Two ball bearings of 65 mm outside diameter carry the output plate of a small swivel drive, and this part keeps their outer rings in the aluminium housing when the plate is pushed rearward with 700 N. The rear outer ring stands 0.3 mm proud of the housing floor round it, and that floor runs out to a wall of 78 mm diameter. The floor has six M3 threads, 7.5 mm deep, evenly spaced on a 71 mm circle. The outer ring may be touched down to 62 mm diameter; inside that, a 55 mm shoulder turns with the plate. An arm sweeps past 5.8 mm behind the ring's face, so part and screw heads must stay within that. The space is greased and closed. We need 2,000 a year.

The part only has to bridge from the screws to the ring's edge, so a flat washer is enough: 77.6 mm outside, 62 mm inside, 2 mm thick. It overlaps the outer ring by 1.5 mm and stays 3.5 mm clear of the turning shoulder.

Because the ring stands 0.3 mm proud, the screws always pull the washer onto the ring. Each of the six carries 700 / 6 = 117 N, or about twice that where the washer's rim levers on the floor. With 3 mm screw heads the stack is 5 mm high, which leaves 0.8 mm to the arm.

S355 sheet is three times as stiff as aluminium, and laser cutting gives the outline and the six 3.4 mm holes in one step without a tool. Tumbling takes off the burr that would otherwise lie on the bearing, and zinc plating keeps rust out of the grease.

The model, in build123d:

```python
"""Bearing retainer."""

import math
from build123d import *

CLEAR = {2: 2.4, 2.5: 2.9, 3: 3.4, 4: 4.5}
OUTER_SHOULDER_D = 62
RETAINER_OD, RETAINER_T, RETAINER_R, RETAINER_SCREWS = 77.6, 2, 35.5, 6


def polar(radius, angle):
    return radius * math.cos(math.radians(angle)), radius * math.sin(math.radians(angle))


RETAINER_HOLES = [polar(RETAINER_R, 360 / RETAINER_SCREWS * k) for k in range(RETAINER_SCREWS)]

with BuildPart() as retainer:
    with BuildSketch():
        Circle(RETAINER_OD / 2)
        Circle(OUTER_SHOULDER_D / 2, mode=Mode.SUBTRACT)
        with Locations(*RETAINER_HOLES):
            Circle(CLEAR[3] / 2, mode=Mode.SUBTRACT)
    extrude(amount=RETAINER_T)

result = retainer.part
```
